The steel tool shaft of a tyre changer needs something to run against when the tool is pushed sideways.

- The shaft's end is flat and 20 mm across. It makes slow half turns.
- Beyond it, on the same axis, is a round pocket 16 mm across, from 0.94 to 6.94 mm past the shaft's end; its mouth flares over the first 2.5 mm. An M10 screw enters through the pocket's floor and sets the end float to 0.2 mm.
- The part lies loose between shaft and screw, and goes in from the shaft's side before the shaft.
- Thrust: 1 kN.
- It can't be reached for oiling once the shaft is in.
- Make 300 a year.

Without a part between them, the shaft would turn against the screw's tip, wear it and tend to turn it. A plain disc of phosphor bronze separates the two and runs on steel with the grease it gets at assembly.

It is turned from bar to 15.8 mm, which leaves 0.2 mm in the pocket, so it slides as the screw is set. At 6 mm thick it stays guided by the pocket. With 0.1 mm to the shaft it still has 0.84 mm behind it for adjustment.

The pressure is 1,000 N / 196 mm² = 5 MPa. Both faces are turned flat, and the edge on the screw's side has a 0.5 mm chamfer to lead it into the pocket.

CAD program (build123d, mm):

```python
"""Thrust pad."""

from build123d import *

CUT_PLAY = 0.2
LEAD = 0.5
PAD_D, PAD_T = 16, 6


def rod(d, start, end, at=((0, 0),), on=Plane.XY, mode=Mode.ADD):
    with BuildSketch(on.offset(start)) as sketch:
        with Locations(*at):
            Circle(d / 2)
    extrude(sketch.sketch, end - start, mode=mode)


def rims(piece, *places):
    """The round edges at each (diameter, z)."""
    return [e for e in piece.edges().filter_by(GeomType.CIRCLE) for d, z in places if abs(2 * e.radius - d) < 1e-3 and abs(e.arc_center.Z - z) < 1e-3]


with BuildPart() as piece:
    rod(PAD_D - CUT_PLAY, 0, PAD_T)
    chamfer(rims(piece, (PAD_D - CUT_PLAY, PAD_T)), LEAD)

result = piece.part
```
